- Role: the turning outer part of a drone's motor. It carries the magnets and drives the propeller.
- Datum: motor axis; z up from the motor's mounting face.
- Magnet ring: 71.96 mm outside, bonded in, from z = 6.5 to 17.5; 58 g.
- Coils inside it reach z = 18.5.
- Shaft: 8.03 mm, pressed in; its head, 11 mm across, rests on top at z = 26.
- Upper bearing: a spring washer on its inner ring, 10.6 mm outside, must be held down at z = 18. The outer ring stands still.
- Propeller hub: sits at z = 26, with four M3 screws on a 13 mm square reaching 5.8 mm down.
- Fixed rim of the housing below: top at z = 5.
- Cooling air rises through the coils and must get out.
- Loads: 55 N of lift, 2 N m, 4,600 rpm.
- 2,000 a year.

Magnets and shaft must run true to each other, so their seats are turned in one chucking, from 6061-T6 bar. The rim is 75 mm outside and 72 mm inside. Its 1.5 mm wall is ample: the magnets' spin puts about 70 N of hoop pull on some 24 mm², 3 MPa. A 1 mm ledge at z = 17.5 sets their height, and the rim ends at z = 6, 1 mm above the housing.

The web is 2 mm thick with its underside at z = 20, clear of the coils by 1.5 mm. Eight 15 mm holes in it let the air out and leave spokes of 3.75 mm.

A 26 mm boss rises to z = 26 and gives the hub's screws 6 mm of thread. Below the web a nose 10.4 mm across reaches z = 18, so it presses on the inner ring only.

The part in FreeCAD (millimetres):

```python
"""Motor bell."""

import math

import FreeCAD as App
import Part
from FreeCAD import Vector

TOWER_H = 18
SHAFT_D = 8
BELL_D, BELL_BORE, BELL_Z, BELL_WEB, BELL_TOP, BELL_BOSS_D, BELL_H, BELL_BEVEL = 75, 72, 6, 20, 22, 26, 26, 1.5
RING_Z, RING_H, RING_LEDGE = 6.5, 11, 1
BELL_VENT_D, BELL_VENT_R, BELL_VENTS = 15, 24.5, 8
HUB_SCREW_PITCH = 13


def grid(x_pitch, y_pitch):
    return [(x * x_pitch / 2, y * y_pitch / 2) for x in (-1, 1) for y in (-1, 1)]


def turned(profile):
    """A solid of revolution from points of radius and height."""
    points = [Vector(r, 0, z) for r, z in profile]
    face = Part.Face(Part.makePolygon(points + points[:1]))
    return face.revolve(Vector(0, 0, 0), Vector(0, 0, 1), 360)


HUB_SCREWS = grid(HUB_SCREW_PITCH, HUB_SCREW_PITCH)
LEAD_IN = 0.4
BELL_NOSE_D = 10.4  # bears on the inner ring only

outer, bore, hole, c = BELL_D / 2, BELL_BORE / 2, SHAFT_D / 2, LEAD_IN
profile = [(hole, TOWER_H), (BELL_NOSE_D / 2, TOWER_H), (BELL_NOSE_D / 2, BELL_WEB), (bore - RING_LEDGE, BELL_WEB), (bore - RING_LEDGE, RING_Z + RING_H), (bore, RING_Z + RING_H),
           (bore, BELL_Z + c), (bore + c, BELL_Z), (outer, BELL_Z), (outer, BELL_TOP - BELL_BEVEL), (outer - BELL_BEVEL, BELL_TOP), (BELL_BOSS_D / 2, BELL_TOP),
           (BELL_BOSS_D / 2, BELL_H), (hole + c, BELL_H), (hole, BELL_H - c)]
bell = turned(profile)

cutters = []
for i in range(BELL_VENTS):
    angle = math.radians(180 / BELL_VENTS + i * 360 / BELL_VENTS)
    at = Vector(BELL_VENT_R * math.cos(angle), BELL_VENT_R * math.sin(angle), 0)
    cutters.append(Part.makeCylinder(BELL_VENT_D / 2, BELL_H, at))
for x, y in HUB_SCREWS:
    cutters.append(Part.makeCylinder(3 / 2, BELL_H + 1, Vector(x, y, 0)))

result = bell.cut(cutters).removeSplitter()
Part.show(result)
```
